- Job: takes the motor's turning to the hollow input of a joint reducer in a robot arm.
- Datum: the reducer's top face, on the joint's axis.
- Input hub: a seat 4 mm above the datum, with a Ø110 spigot 8 mm high and eight M6 threads on Ø126.
- Pinion: 20 teeth, module 2, 20° pressure angle, axis 122 mm off. Its teeth span 3 to 26 mm above the datum.
- A Ø100 cable tube stands still in the middle.
- Room: a chamber of Ø220 with its roof at 34 mm.
- Load: 15.8 N m at the pinion, 47.4 N m at peak, both ways. The gear turns at up to 577 rpm in grease.
- 400 a year.

The centre distance settles the teeth: 2 × 122 / 2 − 20 = 102, so the tip circle is Ø208 and clears the chamber by 6 mm all round.

At peak the tooth force is 47.4 / 0.020 = 2,370 N. Over a 21 mm face that bends the teeth to about 125 MPa. Reversing contact with a small pinion is the harder duty, so I take 42CrMo4, hob it and induction harden the teeth. The pinion is 1 mm wider at each side, so small errors in height cost no contact. Each gear gives 0.08 mm of backlash.

The Ø110 bore is ground, because it centres the gear on the hub's spigot. Eight M6 screws clamp it, with their heads sunk 9 mm so that nothing stands into the chamber. The peak of 242 N m puts only 480 N on each at 63 mm radius, which friction carries.

The part in FreeCAD (millimetres):

```python
"""Centre gear."""

import math

import FreeCAD as App
import Part
from FreeCAD import Vector

CLEAR = {3: 3.4, 4: 4.5, 5: 5.5, 6: 6.6, 8: 9, 10: 11, 12: 13.5}
CAP_HEAD = {3: (5.5, 2.5), 4: (7, 3), 5: (8.5, 4), 6: (10, 5), 8: (13, 6), 10: (16, 8), 12: (18, 10)}  # ISO 4762: head, key

Z = Vector(0, 0, 1)


def sind(angle):
    return math.sin(math.radians(angle))


def cosd(angle):
    return math.cos(math.radians(angle))


def polar(radius, angle, z=0):
    return Vector(radius * cosd(angle), radius * sind(angle), z)


def circle_of(radius, count, first=0, z=0):
    return [polar(radius, first + 360 * k / count, z) for k in range(count)]


PRESSURE = 20
BACKLASH = 0.08


def half_gap(module, teeth, radius, backlash):
    """Half the angle of an involute tooth gap at that radius, in radians."""
    pitch = module * teeth / 2

    def involute(r):
        a = math.acos(min(1, pitch * cosd(PRESSURE) / r))
        return math.tan(a) - a

    return (math.pi * module / 2 + backlash) / 2 / pitch + involute(radius) - involute(pitch)


def spur_teeth(module, teeth, z0, z1, backlash=BACKLASH):
    """The cutters for the gaps of a spur gear; a tooth is centred on +x."""
    pitch = module * teeth / 2
    root, tip = pitch - 1.25 * module, pitch + 1.05 * module
    foot = max(pitch * cosd(PRESSURE), pitch - module)

    def flank(r, side, narrow=1):
        return polar(r, side * narrow * math.degrees(half_gap(module, teeth, r, backlash)), z0)

    outside = Vector(tip + module, 0, z0)
    gap = Part.Wire([
        Part.LineSegment(flank(root, 1, 0.7), flank(foot, 1)).toShape(),
        Part.Arc(flank(foot, 1), flank(pitch, 1), flank(tip, 1)).toShape(),
        Part.LineSegment(flank(tip, 1), outside).toShape(),
        Part.LineSegment(outside, flank(tip, -1)).toShape(),
        Part.Arc(flank(tip, -1), flank(pitch, -1), flank(foot, -1)).toShape(),
        Part.LineSegment(flank(foot, -1), flank(root, -1, 0.7)).toShape(),
        Part.LineSegment(flank(root, -1, 0.7), flank(root, 1, 0.7)).toShape(),
    ])
    cutter = Part.Face(gap).extrude(Vector(0, 0, z1 - z0))
    return [cutter.rotated(Vector(), Z, (k + 0.5) * 360 / teeth) for k in range(teeth)]


module = 2
wheel = 102
wheel_z = (4, 25)
hub = 55
hub_screws = (63, 6)  # circle radius, size


def wheel_holes():
    radius, size = hub_screws
    z0, z1 = wheel_z
    seat, sink = CAP_HEAD[size][0] + 1, size + 3
    cutters = []
    for spot in circle_of(radius, 8, 22.5, z0 - 1):
        cutters.append(Part.makeCylinder(CLEAR[size] / 2, z1 - z0 + 1, spot))
        cutters.append(Part.makeCylinder(seat / 2, sink + 0.3, Vector(spot.x, spot.y, z1 - sink)))
    return cutters


def wheel_blank():
    """The ring with its edges chamfered; its seam lies in a tooth gap."""
    z0, z1 = wheel_z
    tip = module * (wheel + 2) / 2
    c = 0.5
    profile = [
        (hub + c, z0), (tip - c, z0), (tip, z0 + c), (tip, z1 - c),
        (tip - c, z1), (hub + c, z1), (hub, z1 - c), (hub, z0 + c),
    ]
    points = [Vector(r, 0, z) for r, z in profile]
    face = Part.Face(Part.makePolygon(points + points[:1]))
    face.rotate(Vector(), Z, 180 / wheel)
    return face.revolve(Vector(), Z, 360)


part = wheel_blank()
part = part.cut(spur_teeth(module, wheel, wheel_z[0] - 1, wheel_z[1] + 1))
part = part.cut(wheel_holes())

result = part
Part.show(result)
```
